Power converters on a circuit board give their heat to a finned sink through a soft pad. The sink is outside a plastic hull wall and the board is inside. Four of these pieces set the distance between them.

- Converters stand 7.3 mm off the board. The gap from them to the sink must be 1.0 mm, with only a few hundredths from this piece.
- The wall, 2 mm thick and printed, lies against the sink and has a window for the converters and 5 mm holes for these pieces. Its thickness varies and must not affect the gap.
- A rubber washer, 4.5 × 8 × 3 mm, sits on the wall's inside. Squeezed to 2.5 mm, it must press the wall to the sink.
- M2.5 screws enter from both ends: 5 mm deep from the sink, 2.5 mm from the board.
- 600 a year.

The gap depends on one length, 7.3 + 1.0 = 8.3 mm, so the post stands directly on the sink and bypasses the wall. Turning and facing to length holds that within 0.03 mm.

The nose is 4.5 mm across and passes the 5 mm hole with play. It is 4.5 mm long: 2 mm of wall plus 2.5 mm of squeezed washer. There the post steps out to 8 mm, and this shoulder presses the washer, which presses the wall to the sink.

An M2.5 thread runs right through. The two screws use 7.5 of the 8.3 mm, so they do not meet.

Brass C360 cuts cleanly at this size. Tinning keeps it from tarnishing. A 0.3 mm chamfer leads the nose into its hole.

The model, in FreeCAD:

```python
"""Sink post."""

import FreeCAD as App
import Part
from FreeCAD import Vector

CONVERTER = (61, 25, 7.3)
CONVERTER_GAP = 1
SINK_POST_D, SINK_POST_L, SINK_POST_NOSE, SINK_POST_CHAMFER = 8, CONVERTER[2] + CONVERTER_GAP, (4.5, 4.5), 0.3

post = Part.makeCylinder(SINK_POST_NOSE[0] / 2, SINK_POST_NOSE[1])
bottom_edge = min(post.Edges, key=lambda e: e.CenterOfMass.z)
post = post.makeChamfer(SINK_POST_CHAMFER, [bottom_edge])
boss = Part.makeCylinder(SINK_POST_D / 2, SINK_POST_L - SINK_POST_NOSE[1], Vector(0, 0, SINK_POST_NOSE[1]))
bore = Part.makeCylinder(2.5 / 2, SINK_POST_L)
post = post.fuse(boss).cut(bore).removeSplitter()

result = post
Part.show(result)
```
